This is the left longitudinal member of a wheelchair's seat frame, 2,000 a year, for outdoor use. Measured from its rear end, which is welded to a 6 mm hinge plate, two cross bars meet its inner side at 124 and 304 mm, and a seat rail lies against its outer side, 40 mm from the bars' ends, held by M6 button-head screws (10.5 mm heads) at 181 and 381 mm, 28 mm above the underside; the pan is fixed on top by 4.8 mm tapping screws at 54 and 264 mm. A 35 mm square steel channel slides in from the front to set the seat's depth and is clamped by the rail's screws, whose heads lie inside it, and a 158 kg user standing on the footplates bends the member with up to 360 N m at the front cross bar.

A channel has to slide inside and a rail has to lie flat outside, so this is a square tube. The gap between rail and cross bars makes it 40 mm. A 2 mm wall leaves 36 mm inside, 1 mm more than the channel.

With its rounded corners the section modulus is 3,540 mm³, so 360 N m gives 102 MPa, and mild steel S235 will do. Stock tube is sawn to 413 mm, which carries it 109 mm past the front cross bar to support the channel.

The rail's screws are driven from inside. The outer wall has 6.6 mm holes for their shanks. Opposite each, the inner wall has a 12 mm hole that lets the 10.5 mm head and the key through, so the depth can be reset without undoing any weld. Two 3.8 mm holes in the top take the pan's tapping screws.

The model, in FreeCAD:

```python
"""Left side tube. x runs forward from the seat's rear pivot, so the tube's rear end lies at x = 136; y (outward) and z (up) start from the tube's middle. DECK, the tube's top, and RAIL_SCREW_Z are heights above the pivot."""

import FreeCAD as App
import Part
from FreeCAD import Vector

Y, Z = Vector(0, 1, 0), Vector(0, 0, 1)
DECK = 53
SIDE_TUBE = 40
SIDE_TUBE_X = (136, 549)
RAIL_SCREWS = (117, 317, 517)
RAIL_SCREW_Z = 41
PAN_SCREWS = [(x, y) for x in (190, 400) for y in (192, -192)]


def bar(w, h, r, start, end):
    """Rectangular bar along x, its long edges rounded by r."""
    block = Part.makeBox(end - start, w, h, Vector(start, -w / 2, -h / 2))
    long_edges = [e for e in block.Edges if e.BoundBox.XLength > (end - start) / 2]
    return block.makeFillet(r, long_edges)


def rod(start, way, d, length):
    return Part.makeCylinder(d / 2, length, start, way)


def holes(shape, starts, way, d, depth):
    return shape.cut([rod(Vector(*start), way, d, depth) for start in starts])


def plan_holes(shape, points, d, z0=-400, z1=400):
    return holes(shape, [(x, y, z0) for x, y in points], Z, d, z1 - z0)


def box_tube(w, h, wall, start, end):
    """Rectangular tube, its corners rounded by 1.5 walls."""
    outside = bar(w, h, 1.5 * wall, start, end)
    return outside.cut(bar(w - 2 * wall, h - 2 * wall, 0.5 * wall, start, end))


KEY_WAY = 12  # the rail's screws go in through holes in the inner walls
side = 1

screws = [(x, RAIL_SCREW_Z - DECK + SIDE_TUBE / 2) for x in RAIL_SCREWS[1:]]
part = box_tube(SIDE_TUBE, SIDE_TUBE, 2, *SIDE_TUBE_X)
part = holes(part, [(x, 0, z) for x, z in screws], Y * side, 6.6, SIDE_TUBE)
part = holes(part, [(x, 0, z) for x, z in screws], Y * -side, KEY_WAY, SIDE_TUBE)
part = plan_holes(part, [(x, 0) for x, _ in PAN_SCREWS[::2]], 3.8, 0, 30)

result = part
Part.show(result)
```
